The underside of a palm-sized toy quadcopter: it stands on the floor and covers the cell. Datum: craft centre, floor z = 0, arms along x and y, mm.

- Meets the upper shell at z 11. Arms end 37 out, 7.2 wide at 22 and 10.4 at 30; waist 13.2 from centre.
- Takes four 2.6 spigots, 17.5 out on the arms, ending at z 9.7, piloted for 1.2 × 5 screws. Supports the circuit board there, underside z 11.
- Backs four 6 mm motors, 30 out, ends at z 2.1, against 20 N down; air must pass along them.
- Anchors a 1.2 screw from above, 35.5 out on each arm, tip at z 7.4.
- Clears a 17 × 20 cell, underside z 5, turned 45° to the arms (17 along the tail's line, 20 across, its middle 0.5 from the centre, away from the tail), and a switch lever at the tail, midway between +x and −y: sweep 3.1 wide, z 9.8 to 10.8.
- Shows which pods (±x) turn clockwise.
- Carries 50 N from above. 200,000 a year.

The shell goes on over board, motors and cell from below, so it is an open tray, injection moulded in ABS with 0.95 mm walls and parted at z 11. The foot windows and belly vents lean 3°, so the mould halves shut on each other and no slides are needed.

The feet are cut level at the floor, with soles 1.4 mm thick. A ring on each sole, 4.2 mm outside and 0.9 wide, rises to the motor at z 2.1. It carries 20 N / 9.3 mm² = 2.1 MPa, and windows up to z 7 let air reach the can.

Bosses at 17.5 mm hold the board. Their 2.7 mm seats take the spigots with 0.05 mm a side, and the screw heads bear at z 8.6 in 3 mm recesses, on a 0.9 mm shelf. Bosses at the tips have 0.95 mm pilots, 4.5 deep, for the screws from above.

The lever's notch is 4.6 mm wide at the seam, about 0.7 clear each side. A dot in each ±x sole marks the clockwise pods.

CAD program (build123d, mm):

```python
"""Lower shell."""

import functools
import math
from bisect import bisect
from itertools import accumulate
from build123d import *

ARM = 30  # centre to motor axis
TAIL = -45  # turns the craft's own frame (X aft, Y to the right) into place
SEAM = 11  # where the shells meet
WALL = 0.95  # near the thinnest that ABS fills
DRAFT = 1.5
SHUT_OFF = 3  # draft of the windows, vents and notches, where the mould's halves shut on each other
LEAD_IN = 0.3
RIM = [(9.3, 9.3, 0), (12, 7.1, 4), (15, 5.3, 10.5), (18.5, 4.1, 17), (22, 3.6, 22), (25, 3.9, 25.3), (28, 4.9, 27.7),
       (30, 5.2, 28.7), (32.3, 4.7, 29.4), (34.5, 3.4, 29.9), (36.3, 1.7, 30.3), (37, 0, 30.5)]
BELLY = [(0, 7.8), (11, 7.8), (13.5, 7.4), (17, 5.3), (20, 4.4), (23, 5.8), (25.6, 9.8), (28.5, 12.8), (31, 13.3), (37, 13.3)]  # radius, depth under the seam
BELLY_FULL = [(0, 4), (4, 3.9), (12, 3), (20, 2.5), (37, 2.6)]
MOTOR_L = 15
MOTOR_TOP = 17.1
MOTOR_FOOT = MOTOR_TOP - MOTOR_L
PILOT_D = 0.95
CLEAR_D = 1.4
SHELL_SCREW_AT, SHELL_SCREW_SEAT = 17.5, 8.6
SPIGOT_END = 9.7
SPIGOT_SEAT_D, SPIGOT_ROOM = 2.7, 0.2  # its seat in the lower shell
GUARD_SCREW_AT = 5.5  # outboard of the motor
TIP_BOSS_AT, TIP_BOSS_D, TIP_PILOT_L = ARM + GUARD_SCREW_AT + 0.1, 2.8, 4.5  # in both shells, round the guard's screw
INSIDE_R = 0.3
FOOT_FLOOR, MOTOR_SEAT_D, MOTOR_SEAT_W = 1.4, 4.2, 0.9  # a ring on the floor backs the motor's end cap
SOLE_MARK_D, SOLE_MARK_DEPTH = 1.6, 0.4  # a dot under each clockwise motor
WINDOW_TOP = 7
SIDE_WINDOW = [(-1.1, 2.6), (2.1, 2.2), (2.1, 7), (-1.1, 7)]  # in plan, from the motor axis
NOSE_WINDOW = [(2.7, 1.25), (8, 1.25), (8, 6), (4.5, 4.65), (2.7, 1.95)]
RECESS_D = 3  # for the screw head and a PH00 driver
FLANK_VENT_AT, FLANK_VENT_L, FLANK_VENT_FROM, FLANK_VENT_TOP = 3.3, 2.8, 11, 8.2
BELLY_HOLE_D, BELLY_SLOT_R, BELLY_SLOT_W, BELLY_SLOT_ARC = 4.5, 5.8, 2, 46
LEVER_NOTCH_W, LEVER_NOTCH_H = 4.6, 1.6
SWITCH_AT = 10.2
SWITCH_W = 2.6
LEVER_END = SWITCH_AT + SWITCH_W / 2 + 2.5
UP = (Align.CENTER, Align.CENTER, Align.MIN)
DOWN = (Align.CENTER, Align.CENTER, Align.MAX)
SLOPE = math.tan(math.radians(DRAFT))


def read(table, x):
    """The value at x on a fair curve through the table's rows, level at both ends and without overshoot."""
    rates = [(b[1] - a[1]) / (b[0] - a[0]) for a, b in zip(table, table[1:])]
    slopes = [0, *(2 * p * q / (p + q) if p * q > 0 else 0 for p, q in zip(rates, rates[1:])), 0]
    k = min(max(bisect([row[0] for row in table], x) - 1, 0), len(rates) - 1)
    (x0, a), (x1, b) = table[k : k + 2]
    t = (x - x0) / (x1 - x0)
    return a + (b - a) * t * t * (3 - 2 * t) + (x1 - x0) * t * (1 - t) * ((1 - t) * slopes[k] - t * slopes[k + 1])


def skin_section(row, crown, fullness, way, count=18):
    """Points at even steps from the rim over the shoulder to the ridge; way is 1 above the seam and -1 below."""
    rim, ridge = Vector(row.X, row.Y), Vector(row.Z, 0)
    power, lean, fine = 2 / read(fullness, ridge.X), SLOPE * read(crown, rim.length) / (rim - ridge).length, []
    for k in range(201):
        turn = math.pi / 4 * (1 - math.cos(math.pi * k / 200))
        out, rise = round(math.cos(turn), 12) ** power, math.sin(turn) ** power
        spot = ridge + (rim - ridge) * out * (1 - lean * rise)
        fine.append(spot + Vector(0, 0, SEAM + way * rise * read(crown, spot.length)))
    run = [0, *accumulate((b - a).length for a, b in zip(fine, fine[1:]))]
    spots = [(bisect(run, s := run[-1] * k / count) - 1, s) for k in range(1, count)]
    return [fine[0], *(fine[i] + (fine[i + 1] - fine[i]) * ((s - run[i]) / (run[i + 1] - run[i])) for i, s in spots), fine[-1]]


def inset(net, wall, way):
    """The sections of half an arm, moved in by the wall. Their borders stay on the seam and on the planes of symmetry."""
    last, top, rows = len(net) - 1, len(net[0]) - 1, []
    for i, row in enumerate(net):
        before = net[i - 1] if i else [Vector(p.Y, p.X, p.Z) for p in net[1]]
        after = net[i + 1] if i < last else [Vector(p.X, -p.Y, p.Z) for p in net[-2]]
        rows.append([])
        for j, p in enumerate(row):
            along, across = after[j] - before[j], row[min(j + 1, top)] - row[max(j - 1, 0)]
            if j == top:
                along, across = (Vector(1, 0, 0) if i in (0, last) else along), Vector(0, -1, 0)
            inward = along.cross(across) * way
            rows[-1].append(p + Vector(inward.X, inward.Y, inward.Z if j else 0).normalized() * wall)
    return rows


def skin(crown, fullness, way, wall=0, stations=56):
    """The X-shaped body on one side of the seam: half an arm is lofted through its sections, mirrored and patterned.
    With a wall, the room inside it."""
    rim = Edge.make_spline([Vector(row) for row in RIM], [Vector(1, -1, 0.5).normalized(), Vector(0, -1, 0.1).normalized()], scale=False)
    net = [skin_section(rim @ (k / stations), crown, fullness, way) for k in range(stations + 1)]
    half = Face.make_surface_from_array_of_points(inset(net, wall, way) if wall else net, tol=0.01, min_deg=3, max_deg=3)
    faces = [side.rotate(Axis.Z, 90 * k) for k in range(4) for side in (half, half.mirror(Plane.XZ))]
    base = Face(Wire([face.edges().sort_by(lambda edge: abs(edge.center().Z - SEAM))[0] for face in faces]))
    return Solid(Shell([*faces, base])).fix()


def drafted(corners, z0, z1, draft=DRAFT):
    """A prism on these corners that narrows from z0 to z1 by the draft."""
    with BuildPart(mode=Mode.PRIVATE) as prism:
        with BuildSketch(Plane.XY.offset(z0)):
            Polygon(*corners, align=None)
        extrude(amount=abs(z1 - z0), dir=(0, 0, z1 - z0), taper=draft)
    return prism.part


def oblong(x0, x1, width, end_width=None):
    """Corners of a strip along X."""
    return [(x0, -width / 2), (x1, -(end_width or width) / 2), (x1, (end_width or width) / 2), (x0, width / 2)]


def both_sides(corners):
    return corners, [(x, -y) for x, y in reversed(corners)]


@functools.cache
def lower_outside():
    """Belly, arms and feet, cut level at the floor."""
    with BuildPart() as body:
        add(skin(BELLY, BELLY_FULL, -1))
        split(bisect_by=Plane.XY)
    return body.part


@functools.cache
def lower_room():
    """All that the core forms in the lower shell: the room and the lever's notch, less the screw bosses and the motors' seats."""
    notch = drafted(oblong(SWITCH_AT, LEVER_END, LEVER_NOTCH_W), SEAM, SEAM - LEVER_NOTCH_H, SHUT_OFF)
    with BuildPart() as room:
        add(skin(BELLY, BELLY_FULL, -1, WALL))
        split(bisect_by=Plane.XY.offset(FOOT_FLOOR))
        with BuildSketch(Plane.XY.offset(FOOT_FLOOR)), PolarLocations(ARM, 4):  # seats of the motors
            Circle(MOTOR_SEAT_D / 2)
            Circle(MOTOR_SEAT_D / 2 - MOTOR_SEAT_W, mode=Mode.SUBTRACT)
        extrude(amount=MOTOR_FOOT - FOOT_FLOOR, mode=Mode.SUBTRACT)
        with PolarLocations(SHELL_SCREW_AT, 4), Locations((0, 0, SEAM)):  # bosses that carry the board
            Cone(RECESS_D / 2 + WALL + 8 * SLOPE, RECESS_D / 2 + WALL, 8, align=DOWN, mode=Mode.SUBTRACT)
            Cylinder(SPIGOT_SEAT_D / 2, SEAM - SPIGOT_END + SPIGOT_ROOM, align=DOWN)
            Cone(SPIGOT_SEAT_D / 2, SPIGOT_SEAT_D / 2 + LEAD_IN, LEAD_IN, align=DOWN)
        with PolarLocations(TIP_BOSS_AT, 4), Locations((0, 0, SEAM)):  # bosses for the guards' screws
            Cone(TIP_BOSS_D / 2 + SEAM * SLOPE / 2, TIP_BOSS_D / 2, SEAM, align=DOWN, mode=Mode.SUBTRACT)
        with PolarLocations(ARM + GUARD_SCREW_AT, 4), Locations((0, 0, SEAM)):
            Cylinder(PILOT_D / 2, TIP_PILOT_L, align=DOWN)
            Cone(PILOT_D / 2 - LEAD_IN / 2, PILOT_D / 2 + LEAD_IN / 2, LEAD_IN, align=DOWN)
        add(notch, rotation=(0, 0, TAIL))
    return room.part


@functools.cache
def lower_openings():
    """All that the cavity forms in the lower shell: windows in the feet, screw recesses, vents and marks."""
    windows = [drafted(corners, -1, WINDOW_TOP, SHUT_OFF) for corners in (*both_sides(SIDE_WINDOW), *both_sides(NOSE_WINDOW))]
    vent = drafted(oblong(FLANK_VENT_FROM, FLANK_VENT_FROM + 4, FLANK_VENT_L), 3, FLANK_VENT_TOP, SHUT_OFF)
    slots = [Edge.make_circle(BELLY_SLOT_R, start_angle=TAIL + 90 * k - BELLY_SLOT_ARC / 2, end_angle=TAIL + 90 * k + BELLY_SLOT_ARC / 2) for k in range(4)]
    with BuildPart() as recess:
        with BuildSketch(Plane.XZ) as profile:
            Polygon((0, 0), (RECESS_D / 2 + SHELL_SCREW_SEAT * SLOPE, 0), (RECESS_D / 2, SHELL_SCREW_SEAT),
                    (CLEAR_D / 2, SHELL_SCREW_SEAT), (CLEAR_D / 2, SPIGOT_END - SPIGOT_ROOM), (0, SPIGOT_END - SPIGOT_ROOM), align=None)
            fillet(profile.vertices().sort_by(Axis.X)[-2], INSIDE_R)
        revolve()
    with BuildPart() as openings:
        with PolarLocations(ARM, 4):
            add(windows)
        with PolarLocations(SHELL_SCREW_AT, 4):
            add(recess.part)
        with PolarLocations(0, 2, TAIL + 90), GridLocations(0, 2 * FLANK_VENT_AT, 1, 2):
            add(vent)
        with PolarLocations(ARM, 2):
            Cone(SOLE_MARK_D / 2, SOLE_MARK_D / 2 - SOLE_MARK_DEPTH / 2, SOLE_MARK_DEPTH, align=UP)
        with BuildSketch(Plane.XY.offset(2.5)):  # vents under the cell
            Circle(BELLY_HOLE_D / 2)
            for arc in slots:
                SlotArc(arc, BELLY_SLOT_W)
        extrude(amount=2.5, taper=SHUT_OFF)
    return openings.part


outside, room, openings = lower_outside(), lower_room(), lower_openings()
with BuildPart() as shell:
    add(outside)
    add(room, mode=Mode.SUBTRACT)
    add(openings, mode=Mode.SUBTRACT)

result = shell.part
```
